A toothed belt, HTD 5M and 15 mm wide, turns the hollow input shaft of a reducer in a robot's elbow through this part. The motor's pulley has 30 teeth and flanges that guide the belt; the speed must drop by 4 to 3. The shaft's end has a 54 mm pilot diameter, a 36 mm bore and six M4 threads on a 45 mm circle, and the belt's middle runs 5.5 mm beyond that end face. A cable tube of 33 mm passes through the middle. The endless belt has to slip on from the free end, and the casting leaves a radius of 40 mm round the shaft. Peak torque is 4 N m at up to 2,300 rpm. The yearly need is 1,000.

The ratio gives 40 teeth, which makes the pulley 62.5 mm across its tips. It has no flanges: the belt must slide on sideways, and the motor's pulley already guides it.

The toothed rim is 17 mm long, 1 mm more than the belt on each side. It reaches 3 mm back over the shaft's 54 mm pilot, which centres it and puts the belt's middle at 5.5 mm. A 7 mm web takes six M4 screws, whose heads sit in a recess inside the rim. The 36 mm bore clears the cable tube by 1.5 mm all round.

Belt pull is only 4 / 0.0318 = 126 N, so 6061-T6 aluminium is strong enough and keeps the inertia low. The blank is turned with 2 mm of extra rim. The groove bottoms are drilled 3.3 mm while that metal still surrounds the drill, and the flanks and rounded tips are then milled.

The model, in build123d:

```python
"""Axis 4 pulley."""

import math
from typing import NamedTuple
from build123d import *

LEAD = 0.5
PITCH = {3: 0.5, 4: 0.7, 5: 0.8, 6: 1, 8: 1.25, 10: 1.5, 12: 1.75}
CLEAR = {3: 3.4, 4: 4.5, 5: 5.5, 6: 6.6, 8: 9, 10: 11, 12: 13.5}
HEAD = {3: 5.5, 4: 7, 5: 8.5, 6: 10, 8: 13, 10: 16, 12: 18}  # ISO 4762
DRILL_POINT = 140


class Wave(NamedTuple):
    """A hollow strain wave unit: the flange's input side on z = 0, output face toward +z."""
    name: str
    grams: tuple
    outside: float
    flange: float
    circle: float
    screw: int
    body: float
    depth: float
    out_z: float
    long: float
    bore: float
    shaft: float
    out_d: float
    out_circle: float
    in_d: float
    in_circle: float
    in_screw: int


REDUCER_4 = Wave("hollow-shaft strain wave reducer size 32 with crossed roller bearing, 50 to 1, 76 N m", (3060, 900, 400), 147, 11, 132, 5, 115, 32.5, 25, 65.5, 36, 44, 97, 72, 54, 45, 4)
BELT_PITCH = 5
BELT_LAND = 0.572
GROOVE_DEEP = 2.2


class Belt(NamedTuple):
    """A toothed belt from the reducer's pulley, at the origin, to the motor's, on +x."""
    teeth: int
    wide: float
    driven: int
    driver: int

    @property
    def radii(self):
        return [n * BELT_PITCH / math.tau for n in (self.driven, self.driver)]

    @property
    def centres(self):
        (r1, r2), c = self.radii, self.teeth * BELT_PITCH / 2
        for _ in range(20):
            a = math.asin((r1 - r2) / c)
            c = (self.teeth * BELT_PITCH - r1 * (math.pi + 2 * a) - r2 * (math.pi - 2 * a)) / (2 * math.cos(a))
        return c


BELT_4 = Belt(66, 15, 40, 30)


def facing(way, at):
    """The plane at that coordinate which looks that way. Its own x is the piece's x, or its y on the planes that look along x."""
    normal = Vector(*[(1 if way[0] == "+" else -1) * (way[1] == a) for a in "XYZ"])
    return Plane(Vector(*[at * (way[1] == a) for a in "XYZ"]), x_dir=(0, 1, 0) if way[1] == "X" else (1, 0, 0), z_dir=normal)


def polar(r, angle):
    return r * math.cos(math.radians(angle)), r * math.sin(math.radians(angle))


def ring(d, count, start=0, about=(0, 0)):
    return [(about[0] + polar(d / 2, start + 360 * k / count)[0], about[1] + polar(d / 2, start + 360 * k / count)[1]) for k in range(count)]


def outline(*corners):
    """A face through corners (u, v), or (u, v, radius) where one is rounded."""
    with BuildSketch(mode=Mode.PRIVATE) as sketch:
        points = [c[:2] for c in corners]
        area = sum(a[0] * b[1] - a[1] * b[0] for a, b in zip(points, points[1:] + points[:1]))
        Polygon(*(points if area > 0 else points[::-1]), align=None)
        for corner in corners:
            if len(corner) > 2:
                fillet(sketch.vertices().sort_by_distance((*corner[:2], 0))[0], corner[2])
    return sketch.sketch.face()


def disc(r, at=(0, 0)):
    return Pos(*at) * Face(Wire.make_circle(r))


def prism(face, plane, amount, taper=0, edge=0):
    """The face laid on the plane and extruded, with draft, and with its far edge rounded."""
    with BuildPart(mode=Mode.PRIVATE) as body:
        extrude(plane * face, abs(amount), dir=plane.z_dir * math.copysign(1, amount), taper=taper)
        if edge:
            fillet(body.faces().sort_by(Axis(plane.origin, plane.z_dir * amount))[-1].edges(), edge)
    return body.part.solid()


def turned(*profile):
    """A body of revolution about z through corners (radius, z) or (radius, z, rounding)."""
    return Solid.revolve(Plane.XZ * outline(*profile), 360, Axis.Z)


def upright(plane):
    """-1 where the plane's second axis runs against the piece's. Features are given in the piece's own directions."""
    return -1 if min(plane.y_dir) < -0.999 else 1


def spots_on(plane, spots):
    return [plane.location * Pos(u, v * upright(plane)) for u, v in spots]


class Holes(NamedTuple):
    """Drilled holes, 'deep' at full size under the plane. thread: tapped so deep, d being the thread's size. sink: diameter and depth of a counterbore."""
    name: str
    plane: Plane
    spots: list
    d: float
    deep: float
    thread: float = 0
    sink: tuple = ()
    reamed: float = 0
    pitch: float = 0

    @property
    def drill(self):
        return round(self.d - (self.pitch or PITCH[self.d]) + 0.01, 1) if self.thread else round(self.d - 0.2, 1) if self.reamed else self.d

    def cutters(self):
        r, size = self.drill / 2, self.thread or self.reamed
        steps = [(r, -size)] * (size < self.deep) + [(self.d / 2, -size)] if size else []
        mouth = [(self.d / 2, -self.sink[1]), (self.sink[0] / 2, -self.sink[1]), (self.sink[0] / 2, 0)] if self.sink else [(self.d / 2, 0)]
        tool = turned((0, -self.deep - r / math.tan(math.radians(DRILL_POINT / 2))), (r, -self.deep), *steps, *mouth, (0, 0))
        return [at * tool for at in spots_on(self.plane, self.spots)]


def cleared(name, plane, spots, size, deep, sink=0):
    """Clearance holes for cap screws, drilled past the far face, with a counterbore so deep."""
    return Holes(name, plane, spots, CLEAR[size], deep + 1, sink=(HEAD[size] + 1, sink) if sink else ())


def machine(cuts):
    """Takes each feature, in its turn, out of the part that is being built."""
    for cut in cuts:
        add(cut.cutters(), mode=Mode.SUBTRACT)


PULLEY_PILOT, PULLEY_HOLE, TIP_ROUND, RIM_STOCK = 3, 3.3, 0.5, 2


def pulley_tip(teeth):
    return teeth * BELT_PITCH / math.tau - BELT_LAND


def groove_circle(teeth):
    return 2 * (pulley_tip(teeth) - GROOVE_DEEP) + PULLEY_HOLE


def pulley_rim(teeth, hollow=PULLEY_HOLE / 2):
    """The teeth of an HTD 5M pulley: round grooves of that radius, which flare into rounded tips and are 4.4 wide at the mouth."""
    tip, middle = pulley_tip(teeth), groove_circle(teeth) / 2
    corner = tip - TIP_ROUND
    half = math.degrees(math.acos((middle ** 2 + corner ** 2 - (PULLEY_HOLE / 2 + TIP_ROUND) ** 2) / (2 * middle * corner)))
    knee, top = Vector(polar(corner, half)), Vector(polar(tip, half))  # the centre of a tip's rounding, and where that meets the tip circle
    centre = Vector(knee.X + math.sqrt((hollow + TIP_ROUND) ** 2 - knee.Y ** 2), 0)
    flank = knee + (centre - knee).normalized() * TIP_ROUND
    rounding = [flank, knee + (flank + top - knee * 2).normalized() * TIP_ROUND, top]
    low = [Vector(p.X, -p.Y) for p in rounding[::-1]]
    arcs = [low, [low[2], centre - Vector(hollow, 0), flank], rounding, [top, Vector(polar(tip, 180 / teeth)), Vector(polar(tip, 360 / teeth - half))]]
    return Face(Wire([Edge.make_three_point_arc(*[p.rotate(Axis.Z, 360 * k / teeth) for p in arc]) for k in range(teeth) for arc in arcs]))


def cut_grooves(teeth, z0, z1):
    add(prism(disc(pulley_tip(teeth) + RIM_STOCK + 0.5).cut(pulley_rim(teeth)).face(), facing("+Z", z0), z1 - z0), mode=Mode.SUBTRACT)


def pulley_profile(reducer, belt):
    """The blank, from the face that sits on the reducer's input shaft."""
    tip, web, far, bore, pilot = pulley_tip(belt.driven) + RIM_STOCK, reducer.in_screw + 3, belt.wide + 2 - PULLEY_PILOT, reducer.bore / 2, reducer.in_d / 2
    return [(bore, 0), (pilot, 0), (pilot, LEAD - PULLEY_PILOT), (pilot + LEAD, -PULLEY_PILOT), (tip, -PULLEY_PILOT), (tip, far), (pilot - 0.2, far), (pilot - 0.2, web), (bore, web)]


def pulley_screw_holes(reducer):
    return cleared("hub screws", facing("+Z", reducer.in_screw + 3), ring(reducer.in_circle, 6), reducer.in_screw, reducer.in_screw + 3)


reducer = REDUCER_4
belt = BELT_4

with BuildPart() as part:
    add(turned(*pulley_profile(reducer, belt)))
    machine([pulley_screw_holes(reducer)])
    cut_grooves(belt.driven, -PULLEY_PILOT, belt.wide + 2 - PULLEY_PILOT)

result = part.part
```
